- Job: one of two equal halves that together cover a ring of screw heads where two links of a robot arm join. It carries no load.
- Datum: the joint's face; depths are measured back from it.
- Seat: a cylinder of 145 mm diameter, from 0.5 to 20 mm deep, ending at a step. Behind the step the arm is 149 mm across at its base, and 148 mm at the other two joints that take this band. The link in front of it is 149 mm across.
- Heads to cover: twelve, 30° apart starting at 0°, centred 12 mm deep, in countersinks 14.4 mm across. They lie 0.5 mm below the seat.
- Threads in the seat for this half: M2 at +45° and -45°, 15 mm deep.
- The halves meet at +90° and -90°.
- Surroundings: splashed, wiped and touched by hands; taken off for service.
- Quantity: 1,200 a year.

The band has to fill the step from 145 to 149 mm, so it is 2 mm thick and ends level with the link in front. Where the arm is 148 mm across behind the step, the band's rear edge stands 0.5 mm proud. The countersinks reach from 4.8 to 19.2 mm deep. A width of 19.2 mm, from 0.5 to 19.7 mm, covers them all and leaves 0.3 mm to the step.

Stainless 304 stays bare, so wiping and removal have no paint to chip. The strip is cut by laser and rolled, which needs no forming tool of its own. The two screw holes are drilled after rolling, so that they stay round and point at the axis. Their countersinks are 4.7 mm across and 1.1 mm deep, which leaves 0.9 mm of straight hole under each head. Each end stops 0.15 mm short, giving a 0.3 mm gap between the halves, so they close on the seat before they touch each other.

Left square and sharp from the laser, the band's edges can cut a hand that wipes it or takes it off. So 0.3 mm is broken off the long edges and the ends, inside and out, while the strip is still flat. Inside, the band then lies on the seat as far as 19.4 mm, still 0.2 mm past the countersinks.

CAD program (build123d, mm):

```python
"""Large band half."""

import math
from dataclasses import dataclass
from functools import cache
from build123d import *

SIZES = LARGE, MEDIUM, SMALL = 0, 1, 2
BREAK = 0.3  # off the edges that a hand meets
PITCH = {2: 0.4, 2.5: 0.45, 3: 0.5, 4: 0.7, 5: 0.8, 6: 1, 8: 1.25, 10: 1.5, 12: 1.75}
CLEAR = {2: 2.4, 2.5: 2.9, 3: 3.4, 4: 4.5, 5: 5.5, 6: 6.6, 8: 9, 10: 11}
SUNK_HEAD = 2.24  # ISO 10642: head over thread
DRILL_POINT = 118
OUTER_D = (149, 120, 88)
BAND_W = (20, 20, 15)
BAND_T, COLLAR_T = 2, 4
BAND_GAP = 0.3  # between the ends of a band's parts
BAND_M, BAND_EDGE, BAND_PAIR = 2, 5, 7.5  # thread; distance from the edge; angle beside a wrist band's joint
SEAM_GAP = 0.5
RADIAL_Z = (-12, -11, -8.5)


def each(rule):
    return tuple(rule(s) for s in SIZES)


NECK_D = each(lambda s: OUTER_D[s] - 2 * BAND_T)
X = Vector(1, 0, 0)
Z = Vector(0, 0, 1)


def frame(origin, z_dir, x_dir):
    return Location(Plane(origin, x_dir=x_dir, z_dir=z_dir))


def tan(degrees):
    return math.tan(math.radians(degrees))


def section(*corners):
    """Half section of a round piece as (radius, z), from corners (diameter, z) or (diameter, z, chamfer)."""
    points, out = [Vector(c[0] / 2, c[1]) for c in corners], []
    for k, corner in enumerate(corners):
        here, neighbours = points[k], (points[k - 1], points[(k + 1) % len(points)])
        out += [here + (p - here).normalized() * corner[2] for p in neighbours] if len(corner) == 3 else [here]
    return [(round(p.X, 4), round(p.Y, 4)) for p in out]


def ring_section(bore, outer, z0, z1, edge=0):
    return section(*((d, z, edge) if edge else (d, z) for d, z in ((bore, z0), (outer, z0), (outer, z1), (bore, z1))))


def profile(points, rounds=()):
    """The sketch of a half section; rounds: (corner, radius)."""
    with BuildSketch(Plane.XZ) as sketch:
        Polygon(*points, align=None)
        for corner, radius in rounds:
            fillet(sketch.vertices().sort_by_distance(Vector(*corner))[0], radius)
    return sketch.sketch


def turned(points):
    with BuildPart() as piece:
        revolve(profile(points), Axis.Z)
    return piece.part


def spaced(count, start=0):
    return [start + k * 360 / count for k in range(count)]


def on_rim(d, turns, z):
    return [Rot(0, 0, turn) * frame((d / 2, 0, z), X, Z) for turn in turns]


@dataclass
class Holes:
    """A pattern of like holes. kind: "drill", "tap" or "ream"; sink: a countersink's diameter; well: a counterbore's diameter and depth."""

    name: str
    places: list
    kind: str
    d: float
    depth: float
    blind: bool = False
    sink: float = 0
    well: tuple = ()
    fine_pitch: float = 0

    @property
    def pitch(self):
        return self.fine_pitch or PITCH[self.d]

    @property
    def drill_d(self):
        return round(self.d - self.pitch, 2) if self.kind == "tap" else round(self.d - 0.2, 1) if self.kind == "ream" else self.d

    @property
    def drill_depth(self):
        return self.depth + (2 * self.pitch if self.kind == "tap" else 1.0 * (self.kind == "ream"))

    def cutter(self):
        wide = self.well[0] if self.well else self.d
        mouth = [(self.sink + 2, 1), (wide, (wide - self.sink) / 2)] if self.sink else [(wide, 1)]
        if self.well:
            mouth += [(wide, -self.well[1]), (self.d, -self.well[1])]
        end = [(0, -self.depth)]
        if self.blind:
            point = self.drill_depth + self.drill_d / 2 / tan(DRILL_POINT / 2)
            end = [(self.drill_d, -self.depth), (self.drill_d, -self.drill_depth), (0, -point)]
        return turned(section((0, 1), *mouth, (self.d, -self.depth), *end))


def drill(patterns):
    for holes in patterns:
        cutter = holes.cutter()
        with Locations(*holes.places):
            add(cutter, mode=Mode.SUBTRACT)


def band_screws(s, d, joints=(90, 270)):
    """Places of a band's screws on the diameter d: wrist bands have one on each side of each joint."""
    if s == SMALL:
        return on_rim(d, [joint + side * BAND_PAIR for joint in joints for side in (-1, 1)], RADIAL_Z[s])
    return on_rim(d, spaced(4, 45), BAND_EDGE - BAND_W[s])


def band_arc(s, span, joints):
    """Where a band's part begins, and its angle."""
    trim = math.degrees(BAND_GAP / NECK_D[s])
    return joints[0] - span + trim, span - 2 * trim


def band_part(s, thick, top, wide, span, joints):
    """A band's or collar's part that lies about +x or from +x on, between two of its joints."""
    start, angle = band_arc(s, span, joints)
    with BuildPart() as part:
        revolve(Rot(0, 0, start) * profile(ring_section(NECK_D[s], NECK_D[s] + 2 * thick, top - wide, top)), Axis.Z, angle)
        chamfer(part.edges(), BREAK)
        drill(band_holes(s, thick, span, joints))
    return part.part


def band_holes(s, thick, span, joints):
    places = [p for p in band_screws(s, NECK_D[s] + 2 * thick, joints) if p.position.X > 0 and (span == 180 or p.position.Y > 0)]
    return [Holes("screws", places, "drill", CLEAR[BAND_M], thick + 0.5, sink=SUNK_HEAD * BAND_M + 0.2)]


def band_sizes(s):
    return s, COLLAR_T if s == SMALL else BAND_T, -SEAM_GAP, BAND_W[s] - SEAM_GAP - 0.3, 180, (90, 270)


@cache
def make_band(s):
    """Half of a steel band; on the small module, of the painted collar."""
    return band_part(*band_sizes(s))


result = make_band(LARGE)
```
